- Holds down the rear of a hand pump's handle socket while the front pushes the plunger, and swings as the socket tilts.
- Pull: 5.8 kN at the overload setting, which is 6.2 kN on the plunger less 0.4 kN from the hand.
- Datum: the axis of the lower pin, 9.9 mm thick, which stands out of a lug on the jack's base. The base leaves 12.4 mm toward the pump and 13 mm below this axis.
- Upper pin: 5.9 mm thick, 59 mm above the datum and 5 mm nearer the pump with the handle down. It sits between two cheeks 6.5 mm apart, whose middle plane is 3.25 mm from the lug's face.
- The pump barrel's rim lies 21 mm toward the pump and 50.5 mm up. The link must meet it after swinging 9.4°, to end the upstroke.
- Oiled monthly; 3,000 a year.

This is a flat part with two holes, so it is cut from 6 mm S355 plate, and the holes are then drilled and reamed to 10 and 6 mm. At 6 mm it has 0.25 mm of play on each side between the cheeks, and the same beside the lug.

The strip is 15 mm wide. It leans toward the pump for the first 24 mm, then runs straight up to the upper pin. This puts its front edge 12.5 mm ahead of the lower pin, where it meets the barrel's rim after 9.4° and ends the stroke without a separate stop.

The bend in the strip lies about 3 mm off the line between the pins. There 5.8 kN gives 64 MPa of tension and 17 N m / 225 mm³ = 76 MPa of bending, 140 MPa together, against a yield of 355. The upper hole bears 5.8 kN / (6 x 5.9 mm) = 164 MPa.

The lower eye has a radius of 12 mm, which just fits the room in the base and leaves 7 mm of steel round the larger hole.

CAD program (CadQuery, mm):

```python
"""Pump link. Origin on its lower pivot."""

import math

import cadquery as cq

LUG_Y = 33
LUG_Z = 19
PIVOT_Z = 78
PIVOT_ARM = 28
PIVOT_D = 6
LUG_PIVOT_D = 10
LINK_T = 6
LINK_W = 15
LINK_EYE_R = 12
LINK_KNEE = 24
LINK_BLEND = 10
LINK_DY, LINK_DZ = PIVOT_ARM - LUG_Y, PIVOT_Z - LUG_Z

HALF_W = LINK_W / 2
BEND_R = 2 * LINK_W  # on the centre line
LEAN = math.atan2(-LINK_DY, LINK_KNEE)  # lower leg from vertical
BEND_Y = LINK_DY + BEND_R
BEND_Z = LINK_KNEE + BEND_R * math.tan(LEAN / 2)


def bend_point(radius, angle):
    """Point on the knee's bend, the angle measured from its upper end."""
    return (BEND_Y - radius * math.cos(angle), BEND_Z - radius * math.sin(angle))


outer, inner = BEND_R + HALF_W, BEND_R - HALF_W
foot = (HALF_W * math.cos(LEAN), HALF_W * math.sin(LEAN))

arm = (
    cq.Workplane("YZ")
    .moveTo(-foot[0], -foot[1])
    .lineTo(*bend_point(outer, LEAN))
    .threePointArc(bend_point(outer, LEAN / 2), bend_point(outer, 0))
    .lineTo(LINK_DY - HALF_W, LINK_DZ)
    .threePointArc((LINK_DY, LINK_DZ + HALF_W), (LINK_DY + HALF_W, LINK_DZ))
    .lineTo(*bend_point(inner, 0))
    .threePointArc(bend_point(inner, LEAN / 2), bend_point(inner, LEAN))
    .lineTo(*foot)
    .close()
    .extrude(LINK_T / 2, both=True)
)

lug_hole = cq.Workplane("YZ").circle(LUG_PIVOT_D / 2).extrude(LINK_T, both=True)
pivot_hole = (
    cq.Workplane("YZ")
    .center(LINK_DY, LINK_DZ)
    .circle(PIVOT_D / 2)
    .extrude(LINK_T, both=True)
)

link = (
    cq.Workplane("YZ")
    .circle(LINK_EYE_R)
    .extrude(LINK_T / 2, both=True)
    .union(arm)
    # the two corners between eye and arm
    .edges("|X")
    .edges(
        cq.selectors.BoxSelector(
            (-LINK_T, -LINK_EYE_R, LINK_EYE_R / 2), (LINK_T, LINK_EYE_R, LINK_EYE_R)
        )
    )
    .fillet(LINK_BLEND)
    .cut(lug_hole)
    .cut(pivot_hole)
)

result = link
```
